Each drive wheel of a classroom robot is a hub motor that must be joined to the body by a piece fitted to it on the bench, 200 a year. Measured from the axle and the body wall's outer face, the motor's fixed hub is 21 mm across, reaches 4 mm inward and has a flat 8.5 below the axis, three M2.5 threads on a 15 mm circle (one straight up) and a central 3 mm lead with a wide plug already on. The body offers a window 34.4 wide and 9 deep, with a sill 12.25 below the axis and a 45° roof from 5.1 to 17.45 above it, then two stops 30.6 apart, and M3 nuts under the sill 15 inward and ±9.5 across; the tyre brings 63 N at 12.25 outside the wall and 0.85 N m at stall.

The window sets the outline: a gabled plate 34 mm wide and 9 thick, which slides in until it meets the stops. It is printed in PETG standing on its feet, so the hub's pocket, which has a 45° roof too, needs no support.

A keyed pocket 4 mm deep takes the hub, and its flat stops the hub from turning. That leaves 5 mm under the motor screws. Counting only this thickness, less the slot and two screw holes, 63 N × 18.75 mm / 97 mm³ is about 12 MPa. At stall the window's upright sides, which meet the plate over 17.25 mm of height, would take 850 / 17.25 = 49 N each if they alone kept it from turning.

The plug won't pass a round hole, so a 5 mm slot runs from the centre down through the foot, and the lead is laid in from below. The foot is 30 mm wide, to pass between the stops, and 21 deep. Two 2 mm gussets tie it to the plate, and two upright M3 screws hold it from above.

The model, in build123d:

```python
"""Motor mount."""

import math
from build123d import *

SIDES = (-1, 1)
UP = (Align.CENTER, Align.CENTER, Align.MIN)
ADD, CUT = Mode.ADD, Mode.SUBTRACT
BELLY = 14
FLOOR = 4
LEAD_IN = 0.5
BRIDGE = 9.5
FLOOR_TOP = BELLY + FLOOR
RIB_T = 2
CLEAR = {2.5: 2.9, 3: 3.4}
GRIP = 3
TYRE_D = 72.5
AXLE_Z = TYRE_D / 2
HUB_D, HUB_FLAT, HUB_IN, HUB_PCD, HUB_BORE = 21, 8.5, 4, 15, 5
MOTOR_PAD = 9
MOTOR_PAD_W = 34
MOTOR_EAVES = 5
MOTOR_FOOT, MOTOR_FOOT_SCREW = (21, 30), (15, 9.5)  # inward from the wall's outer face, and across
MOTOR_HOLES = [(HUB_PCD / 2 * math.cos(math.radians(a)), HUB_PCD / 2 * math.sin(math.radians(a))) for a in (90, 210, 330)]
SOCKET_PLAY = 0.3
FOOT_Z = FLOOR_TOP + 6


def rod(d, z0, z1, at=((0, 0),), mode=ADD):
    with Locations(*[(x, y, z0) for x, y in at]):
        Cylinder(d / 2, z1 - z0, align=UP, mode=mode)


def block(w, l, z0, z1, at=((0, 0),), mode=ADD):
    with Locations(*[(x, y, z0) for x, y in at]):
        Box(w, l, z1 - z0, align=UP, mode=mode)


def gable(plane, play):
    """The outline of a motor mount about the axle: it stands on its sill, under a 45 degree roof that prints without support."""
    half, sill = MOTOR_PAD_W / 2 + play, FOOT_Z - AXLE_Z
    ridge = MOTOR_EAVES + (MOTOR_PAD_W - BRIDGE) / 2 + play
    side = [(half, sill), (half, MOTOR_EAVES + play / 2), (BRIDGE / 2 + play / 2, ridge)]
    with BuildSketch(plane, mode=Mode.PRIVATE) as outline:
        Polygon(*side, *[(-x, y) for x, y in reversed(side)], align=None)
    return outline.sketch


def hub_seat(plane, play):
    """The outline round a motor's hub: keyed by a flat below, with a 45 degree roof that prints without support."""
    seat, flat, roof = HUB_D / 2 + play, HUB_FLAT + play, HUB_D / 2 + play + 0.4
    foot, knee = math.sqrt(seat ** 2 - flat ** 2), seat * math.sqrt(0.5)
    with BuildSketch(plane, mode=Mode.PRIVATE) as outline:
        with BuildLine():
            Line((-foot, -flat), (foot, -flat))
            RadiusArc((foot, -flat), (knee, knee), -seat)
            Polyline((knee, knee), (2 * knee - roof, roof), (roof - 2 * knee, roof), (-knee, knee))
            RadiusArc((-knee, knee), (-foot, -flat), -seat)
        make_face()
    return outline.sketch


face, sill = Plane.YZ, FOOT_Z - AXLE_Z
reach, across = MOTOR_FOOT
with BuildPart() as mount:
    extrude(gable(face, 0), amount=-MOTOR_PAD)
    block(reach, across, sill, sill + GRIP, [(-reach / 2, 0)])
    chamfer(mount.edges().filter_by(Axis.Z).group_by(Axis.X)[0], LEAD_IN)
    with BuildSketch(*[Plane.XZ.offset(t * (across - RIB_T) / 2) for t in SIDES]):
        Polygon((LEAD_IN - reach, sill + GRIP), (-MOTOR_PAD, sill + GRIP), (-MOTOR_PAD, MOTOR_EAVES), align=None)
    extrude(amount=RIB_T / 2, both=True)
    extrude(hub_seat(face, SOCKET_PLAY / 2), amount=-HUB_IN, mode=CUT)
    loft([hub_seat(face, SOCKET_PLAY / 2 + LEAD_IN), hub_seat(face.offset(-LEAD_IN), SOCKET_PLAY / 2)], ruled=True, mode=CUT)
    with BuildSketch(face):
        half = HUB_BORE / 2  # the motor's lead is laid into this slot from below, with its plug on
        Polygon((half, sill), (half, 1), (0, 1 + half), (-half, 1), (-half, sill), align=None)
        with Locations(*MOTOR_HOLES):
            Circle(CLEAR[2.5] / 2)
    extrude(amount=-reach, mode=CUT)
    rod(CLEAR[3], sill, sill + GRIP, [(-MOTOR_FOOT_SCREW[0], t * MOTOR_FOOT_SCREW[1]) for t in SIDES], CUT)

result = mount.part
```
